This part stiffens a centrifuge's lid and guards the 300 mm chamber mouth if the rotor bursts with 8.2 kJ. Datum: x from centre, y rearward from the chamber's axis, z up from the deck.

- The lid's liner, 332 x 326 mm, y -176 to 150, hangs below z 18.5.
- Hinge arms, 5 mm thick, stand on top at x ±91, with 12 mm tabs at y -140 and 125. They turn about a rod at y 170, z 46.
- Cover screws: x ±135, y -145 and 125. Sight glass: 40.4 mm, at the axis.
- Two springs push forward with 335 N each at z 35, x -14.5 and 79.5, on a face at y 154.
- Lock hooks, 4 mm thick, pull down 300 N each at x ±115, y -180, z -18, below deck slots of 30 x 11.8 mm with kerbs 4 mm high. A switch at x -125 needs pressing at z -26.

Condensation is likely; 2,000 yearly.

Hinge, springs, lock and burst protection all meet in this part, so I laser cut and fold it from one piece of 2 mm S235.

The plate is 340 mm wide and overlaps the mouth by 20 mm at each side. Skirts at the sides, and at the rear beside the springs, reach down to 2.5 mm above the deck. They stiffen the sheet and stand in the way of fragments; containment is to be tested.

In front, two strikers 26 mm wide go down through the deck. Each has a 9 x 18 mm window for its hook, with 8 mm of steel below. At 300 N that bridge sees 300 x 9 / 4 / 21.3 = 32 MPa.

At the rear a flange 177 mm wide turns up for the springs. Each spring pushes on it 14.3 mm above the plate. Spread at 45 degrees from the 3.5 mm wire, that bends only about 32 mm of its width: 335 x 14.3 / 21.3 = 225 MPa, just under the 235 MPa at which S235 yields. The margin is thin, so the first lids are to be checked there for a lasting bend. The flange's ends are welded to the arms, before zinc plating. The spring at x 79.5 needs that weld: it pushes only 9 mm from the end, where 25 mm of sheet alone would see 335 x 14.3 / 16.6 = 289 MPa and yield.

CAD program (CadQuery, mm):

```python
"""Lid plate. Here the chamber's axis is at y -60 and the deck at z 225."""

import math
import cadquery as cq

LOW = (True, True, False)
X, Y, Z = cq.Vector(1, 0, 0), cq.Vector(0, 1, 0), cq.Vector(0, 0, 1)
SIDES = (-1, 1)
SHEET = 2
DECK = 225
LID_RIM = DECK + 2
SIGHT_D = 38
PLATE = DECK + 18.5
PLATE_HALF = 170
PLATE_REAR = 94
LID_SCREWS = [(s * 135, y) for s in SIDES for y in (-205, 65)]
HINGE_Z = 271
EAR_X = 88.5
ARM_T, ARM_TAB, ARM_TABS = 5, 12, (-200, 65)
LOCK_Y = -240
CATCH_Z = 207
STRIKER_TIP = 199
KERB = 4
HOOK_X = 115
AXIS_Y = -60


def fold(start, end, a, b, t=SHEET):
    """A square bend of the sheet about the line from start to end, between the directions a and b."""
    run = cq.Vector(*end) - cq.Vector(*start)
    normal = a.cross(b)
    c = math.sqrt(0.5)
    return (
        cq.Workplane(cq.Plane(start, a, normal))
        .moveTo(t, 0)
        .lineTo(2 * t, 0)
        .threePointArc((2 * t * c, 2 * t * c), (0, 2 * t))
        .lineTo(0, t)
        .threePointArc((t * c, t * c), (t, 0))
        .close()
        .extrude(run.dot(normal))
    )


def wall(x, y, z, length, width, height):
    """An upright box centred on x, y and standing on z."""
    return cq.Workplane("XY", origin=(x, y, z)).box(length, width, height, centered=LOW)


t, front, rear, side, half = SHEET, LOCK_Y + 1.5 * SHEET, PLATE_REAR - 2 * SHEET, PLATE_HALF - 2 * SHEET, EAR_X - 0.2
rise, fall, hem = PLATE + 2 * t, PLATE - t, LID_RIM + 0.5

lid = (
    cq.Workplane("XY", origin=(0, 0, PLATE))
    .moveTo(0, (front + rear) / 2)
    .rect(2 * side, rear - front)
    .pushPoints(LID_SCREWS)
    .circle(2.4)
    .pushPoints([(0, AXIS_Y)])
    .circle(SIGHT_D / 2 + 1.5)
    .pushPoints([(s * (EAR_X + ARM_T / 2), y) for s in SIDES for y in ARM_TABS])
    .rect(ARM_T + 0.3, ARM_TAB + 0.3)
    .extrude(t)
)

lid = lid.union(fold((-half, rear, rise), (half, rear, rise), -Z, Y))
lid = lid.union(wall(0, PLATE_REAR - t / 2, rise, 2 * half, t, HINGE_Z + 10 - rise))

for s in SIDES:
    lid = (
        lid.union(fold((s * side, front + t, fall), (s * side, rear - t, fall), Z, X * s))
        .union(wall(s * (PLATE_HALF - t / 2), (front + rear) / 2, hem, t, rear - front - 2 * t, fall - hem))
        .union(fold((s * (half + t), rear, fall), (s * (side - t), rear, fall), Z, Y))
        .union(wall(s * (half + side) / 2, PLATE_REAR - t / 2, hem, side - half - 2 * t, t, fall - hem))
    )

lid = lid.union(fold((-HOOK_X - 13, front, fall), (HOOK_X + 13, front, fall), Z, -Y))

striker = [
    (HOOK_X - 13, DECK + KERB + 1),
    (HOOK_X - 13, STRIKER_TIP),
    (HOOK_X + 13, STRIKER_TIP),
    (HOOK_X + 13, fall),
]
windows = (
    cq.Workplane("XZ", origin=(0, LOCK_Y, 0))
    .pushPoints([(s * HOOK_X, CATCH_Z + 9) for s in SIDES])
    .rect(9, 18)
    .extrude(t, both=True)
    .edges("|Y")
    .fillet(1)
)
strikers = (
    cq.Workplane("XZ", origin=(0, LOCK_Y, 0))
    .polyline(striker + [(-u, v) for u, v in reversed(striker)])
    .close()
    .extrude(t / 2, both=True)
    .edges("|Y")
    .edges("not >Z")
    .fillet(1)
    .cut(windows)
)

result = lid.union(strikers)
```
